The top of a battery cabinet must let warm air out and cables in, yet stop a 12.5 mm probe. Datum is the middle of the frame's top, x right and y back. Frame and side panels measure 650 mm across, and from y = -272.5 to 274. M5 threads in the frame lie at (±300, ±70) and, for x = -200, 0 and 200, at y = ±251. M12 lifting eyes stand at (±300, ±115). A cable plate of 480 × 150 mm covers the entry, centred at y = -189; its front screws use the threads at y = -251, and its rear ones, at y = -127, find no frame below. Four signal cables in M20 grommets enter at x = -298 and -262, y = -226 and -186. Warm air rises in the rear half. The frame takes all lifting loads. 3000 a year.

With no load to carry, the roof can be one flat sheet of 1.2 mm steel, 650 × 546.4 mm, flush with the side panels. It has many holes of few shapes, which suits turret punching.

The ten holes over the frame's M5 threads are 8 mm, so the screws still go in when the welded frame is 1.5 mm out. Where the cable plate's rear screws find no frame, three 6.4 mm holes take clinch nuts. The entry is 450 × 100 mm, so the plate overlaps it by 15 mm at the ends and 25 mm at front and back.

Air leaves through 56 slots of 8 × 45 mm in the rear half, about 200 cm² in all. Their 8 mm width stops the probe. Four 15 mm holes let the lifting eyes reach the frame, and four of 20.3 mm take the signal grommets. The usual 14 mm would leave an M12 thread only 1 mm all round, 0.5 mm less than the screws have, and an eye might not enter a frame that the screws still fit.

The model, in FreeCAD:

```python
"""Roof."""

import FreeCAD as App
import Part
from FreeCAD import Vector

WIDTH = 650
CLINCH = {4: (5.4, 7.9, 2), 5: (6.4, 8.7, 2), 6: (8.7, 11, 4)}  # clinch nuts: shank, body, height
FRAME_X = 322.5
FRAME_FRONT = 40
FRAME_REAR = 582
FRAME_D = FRAME_REAR - FRAME_FRONT
FRAME_Y = (FRAME_FRONT + FRAME_REAR) / 2
RAIL_HOLE_IN = 22.5
TOP_HOLE_IN = 20
EYE_DY, ROOF_SCREW_DY, ROOF_SCREWS_X = 115, 70, (-200, 0, 200)
SHEET_PLAY = 0.5  # where sheet slips over or into another piece, half on each side; drawn open where screws close it
PANEL_T = 1.2
PANEL_PLAY = 2
PANEL_HOLE, EYE_HOLE = 8, 15  # for M5 and M12: both take up 1.5 of the welded frame's scatter
PANEL_D, PANEL_FRONT = FRAME_D + 2 * PANEL_T + PANEL_PLAY, FRAME_FRONT - PANEL_T - SHEET_PLAY / 2  # over a side panel's returns
PANEL_Y = PANEL_FRONT + PANEL_D / 2
ROOF_VENT, ROOF_VENTS, ROOF_VENT_PITCH, ROOF_VENTS_DY = (8, 45), 28, 16, (140, 195)  # for warm air and vent gas
ROOF_OPENING = (450, 100)
GLAND_Y = 122
GLAND_SCREW_DY = 62
SIGNAL_GLANDS_X, SIGNAL_GLANDS_Y = (-298, -262), (85, 125)  # over the hinge upright, which is the signal cables' duct
SIGNAL_GLAND_D = 20.3


def both(a):
    return (-a, a)


def grid(us, vs):
    return [(u, v) for u in us for v in vs]


def spaced(count, pitch, middle=0):
    return [middle + (i - (count - 1) / 2) * pitch for i in range(count)]


def about(origin, points):
    return [(u - origin[0], v - origin[1]) for u, v in points]


def circles(points, d):
    return [Part.makeCylinder(d / 2, PANEL_T, Vector(x, y, 0)) for x, y in points]


def rectangles(points, w, h):
    return [Part.makeBox(w, h, PANEL_T, Vector(x - w / 2, y - h / 2, 0)) for x, y in points]


EYES = grid(both(FRAME_X - RAIL_HOLE_IN), spaced(2, 2 * EYE_DY, FRAME_Y))
ROOF_SCREWS = grid(both(FRAME_X - RAIL_HOLE_IN), spaced(2, 2 * ROOF_SCREW_DY, FRAME_Y)) + grid(ROOF_SCREWS_X, [FRAME_REAR - TOP_HOLE_IN])
GLAND_FRONT_SCREWS, GLAND_REAR_SCREWS = (grid(ROOF_SCREWS_X, [GLAND_Y + dy]) for dy in both(GLAND_SCREW_DY))
SIGNAL_GLANDS = grid(SIGNAL_GLANDS_X, SIGNAL_GLANDS_Y)

middle = (0, FRAME_Y)
panel = rectangles([(0, PANEL_Y - FRAME_Y)], WIDTH, PANEL_D)[0]
panel = panel.makeFillet(2, [e for e in panel.Edges if e.BoundBox.ZLength > PANEL_T / 2])

cuts = rectangles(about(middle, [(0, GLAND_Y)]), *ROOF_OPENING)
cuts += rectangles(grid(spaced(ROOF_VENTS, ROOF_VENT_PITCH), ROOF_VENTS_DY), *ROOF_VENT)
for points, d in ((ROOF_SCREWS + GLAND_FRONT_SCREWS, PANEL_HOLE), (GLAND_REAR_SCREWS, CLINCH[5][0]), (EYES, EYE_HOLE), (SIGNAL_GLANDS, SIGNAL_GLAND_D)):
    cuts += circles(about(middle, points), d)

result = panel.cut(cuts)
Part.show(result)
```
